Each folding bench of an outdoor picnic table hangs on two arms, one near each end, which turn through 127 degrees on M8 bolts; sitters' weight goes straight from the seat into the frame, so an arm carries only its half of the 40 N bench. With the pivot as datum and the bench down, the seat's flat underside is 20 mm higher and spans 61 to 263 mm outward, with pilot holes for 4 mm screws, 24 mm deep, at 100.8, 137.8, 185.8 and 222.8 mm. A bush of 10 mm outside diameter, 9 mm of it inside the arm, runs on the bolt, and a table leg in the arm's own plane has its nearest face 48 mm from the pivot; 12,000 arms are needed a year.

With so little load, the pivot and the screws set the size. The arm is a pine batten, 40 mm deep and 28 mm thick, with the pivot at mid-depth, which places its upper edge against the seat.

Inward of the pivot it runs on for 28 mm, so that there is wood beyond the hole. The corners of this tail sweep a radius of 34 mm and pass the leg's face, 48 mm away. Outward it reaches 258 mm, just inside the seat's edge, and the end is cut back 18 degrees underneath.

The bush is pressed into a 9.9 mm hole. This hole runs right through, so one arm serves either end of a bench.

The four screws come from below, in counterbores 8 mm deep. A 55 mm screw then passes 32 mm of arm and enters the seat by 23 mm, 1 mm short of the pilot's end.

The arm is sawn and routed, and the pivot hole is drilled in a jig.

CAD program (CadQuery, mm):

```python
"""Bench arm. The pivot is at the origin."""

from math import cos, radians, tan
import cadquery as cq

WIDTH = 1600
HEIGHT = 750
KNEE_ROOM = 280
BOARD_T = 28  # seat slats and all frame timber
BOARD_W = 85  # legs and beams
BATTEN_W = 40  # bench arms, braces and the tips of the end cleats
TOP_SLAT_T = 20
SEAT_SLAT_W = 95
EASE = 3  # radius on all long edges
GAP = 12
TOP_Z = HEIGHT - TOP_SLAT_T  # underside of the top
SEAT_Z = TOP_Z - KNEE_ROOM
SEAT_PITCH = SEAT_SLAT_W + GAP
SEAT_X = WIDTH / 2 - SEAT_SLAT_W - GAP / 2  # middle of a bench
LEAN = 37  # legs, from upright
TOE_X = 780
BEAM_L = 1590
UNDERCUT = 18  # ends of beams and bench arms
BEAM_TOP = SEAT_Z - BOARD_T
BUSH_D = 10
BUSH_HOLE = BUSH_D - 0.1
SCREW_HEAD = 8
LONG_SCREW = 55
SCREW_HOLE = 4.5
COUNTERBORE_D = 8.5
COVER = 5  # wood beyond a screw's point
SEAT_BITE = BOARD_T - COVER
ARM_SINK = BATTEN_W + SEAT_BITE - LONG_SCREW
FROM_GAP, FROM_RIM = 18, 40  # from a slat's edge beside a gap, and from a rounded edge


def leg_x(z):
    """Middle of a leg at height z."""
    return TOE_X - BOARD_W / 2 / cos(radians(LEAN)) - z * tan(radians(LEAN))


def mirrored(places):
    return [side * place for side in (1, -1) for place in places]


PIVOT_Z = BEAM_TOP - BATTEN_W / 2
PIVOT_X = leg_x(PIVOT_Z) + (BOARD_W / 2 + SEAT_Z - PIVOT_Z) / cos(radians(LEAN))
ARM_TAIL = 28  # inward of the pivot
ARM_REACH = BEAM_L / 2 - PIVOT_X
SEAT_LINES = [FROM_GAP - SEAT_SLAT_W / 2, SEAT_SLAT_W / 2 - FROM_RIM]
SEAT_SCREWS = mirrored([SEAT_PITCH / 2 + line for line in SEAT_LINES])
ARM_SCREWS = [SEAT_X - PIVOT_X + x for x in SEAT_SCREWS]


def underside(high):
    return cq.Workplane(cq.Plane(origin=(0, 0, -high / 2), xDir=(1, 0, 0), normal=(0, 0, -1)))


def screw_holes(piece, face, places, sink=0):
    """Countersunk clearance holes in the piece; the heads lie so far below the face."""
    if sink:
        piece = piece.copyWorkplane(face).pushPoints(places).hole(COUNTERBORE_D, sink)
    return (
        piece.copyWorkplane(face.workplane(offset=-sink))
        .pushPoints(places)
        .cskHole(SCREW_HOLE, SCREW_HEAD, 90)
    )


arm = (
    cq.Workplane("XZ")
    .polyline(
        [
            (-ARM_TAIL, -BATTEN_W / 2),
            (ARM_REACH - BATTEN_W * tan(radians(UNDERCUT)), -BATTEN_W / 2),
            (ARM_REACH, BATTEN_W / 2),
            (-ARM_TAIL, BATTEN_W / 2),
        ]
    )
    .close()
    .extrude(BOARD_T / 2, both=True)
    .edges("|X")
    .fillet(EASE)
    .copyWorkplane(cq.Workplane("XZ", origin=(0, -BOARD_T / 2, 0)))
    .hole(BUSH_HOLE)
)
arm = screw_holes(arm, underside(BATTEN_W), [(x, 0) for x in ARM_SCREWS], ARM_SINK)

result = arm
```
